We need the part that joins a conveyor stand's leg to a concrete floor, 4,000 a year. Take the centre of the leg's footprint as datum.

The leg is a 3 mm steel channel, 63.8 mm wide along the conveyor and 33 mm deep. A second channel slides inside it, and its flanges come down onto this part, so their path must stay clear.

Two M10 wedge anchors with 20 mm washers hold the part down, in line along the conveyor. On bad floors an M10 levelling stud screws in from below at the datum.

The leg brings 1,950 N down, and a tipping moment of 105 N m along the conveyor. The part may be up to 150 mm long and 40 mm across. It is used indoors, in the dry.

The tipping moment sets the thickness. The leg pivots on one flange, 31.9 mm from the datum, and the far anchor, at 47.5 mm, pulls 105,000 / 79.4 = 1,320 N. That bends the plate over 12.6 mm, up to the toe of a 3 mm weld. A section of 35 × 5 mm sees 114 MPa, about half the yield of S235.

The plate is laser-cut, 125 × 35 mm, with 3 mm corner radii. Its width gives the leg 1 mm to spare on each side. Anchor holes of 12 mm, 95 mm apart, leave 2.6 mm between washer and weld, and 15 mm from hole centre to plate end.

The middle hole is tapped M10 after welding, with just over three threads in 5 mm. Full leg load on that stud could reach 285 MPa if the plate acted as a free span between the flanges. It needs a test, and packing under the plate until then.

The part in FreeCAD (millimetres):

```python
"""Foot. The origin is on the underside, 5 mm straight below the datum; Y runs along the conveyor."""

import FreeCAD as App
import Part
from FreeCAD import Vector

FOOT_L, FOOT_W, FOOT_T, FOOT_R = 125, 35, 5, 3
ANCHOR_PITCH, ANCHOR_HOLE = 95, 12   # two M10 anchors (EN 1992-4), and midway an M10 thread for the stud of a levelling disc
M10 = 10

foot = Part.makeBox(FOOT_W, FOOT_L, FOOT_T, Vector(-FOOT_W / 2, -FOOT_L / 2, 0))
corners = [e for e in foot.Edges if abs(e.CenterOfMass.z - FOOT_T / 2) < 1e-6]
foot = foot.makeFillet(FOOT_R, corners)

holes = [Part.makeCylinder(ANCHOR_HOLE / 2, FOOT_T + 2, Vector(0, y, -1))
         for y in (-ANCHOR_PITCH / 2, ANCHOR_PITCH / 2)]
holes.append(Part.makeCylinder(M10 / 2, FOOT_T + 2, Vector(0, 0, -1)))

result = foot.cut(holes)
Part.show(result)
```
